An acoustic transducer of 1.4 kg must be held upright on the aluminium deck of a deep-sea lander, sounding along the frame. Design the plate it bolts to. Sea water, knocks on deck, 6 a year.

Datum: middle of the plate's bottom edge, on the deck.

- The transducer's foot is 122 across and 10 thick, flat against the front. Beyond the foot, the deck ends.
- It has six M6 threads, 14 deep, on a 70 circle, the first straight up.
- A rubber cable boot, 42 across, leaves through the middle toward the back.
- A loose 3 mm disc lies behind, under the screw heads; the screws are M6 x 16.
- Two aluminium braces, 4 thick, are welded behind at the sides, outer faces at x = ±64. They are 112 and 52 high.

With the braces taking the bending, this is a flat profile: 4 mm 5052, laser cut, no folds, weldable to the deck and the braces.

The transducer's axis sits 64 above the deck. Its foot has a radius of 61, so it clears the deck by 3. The plate is 128 wide, flush with the braces, and 126 high, which backs the whole foot with 1 mm to spare at the top. The upper corners are rounded to 14.

A 46 mm hole lets the 42 mm boot through with 2 mm all round. The six screw holes are 6.6. A 16 mm screw passes 3 mm of disc and 4 mm of plate and leaves 9 mm in the thread, one and a half diameters, without reaching the bottom of the 14 mm hole.

The part in OpenSCAD (millimetres):

```openscad
// Transducer plate.

$fn = 96;

HOLE_6 = 6.6;
MOUNT = [128, 126, 14];
MOUNT_T = 4;
MOUNT_RISE = 64;
MOUNT_BORE = 46;
MOUNT_SCREW_R = 35;
MOUNT_SCREWS = 6;
eps = 0.01;

module outline() {
    hull() {
        translate([-MOUNT[0] / 2, 0])
            square([MOUNT[0], MOUNT[1] - MOUNT[2]]);
        for (side = [-1, 1])
            translate([side * (MOUNT[0] / 2 - MOUNT[2]), MOUNT[1] - MOUNT[2]])
                circle(r = MOUNT[2]);
    }
}

difference() {
    linear_extrude(MOUNT_T)
        outline();

    translate([0, MOUNT_RISE, -eps]) {
        cylinder(d = MOUNT_BORE, h = MOUNT_T + 2 * eps);
        for (i = [0 : MOUNT_SCREWS - 1])
            rotate(90 + 360 / MOUNT_SCREWS * i)
                translate([MOUNT_SCREW_R, 0, 0])
                    cylinder(d = HOLE_6, h = MOUNT_T + 2 * eps);
    }
}
```
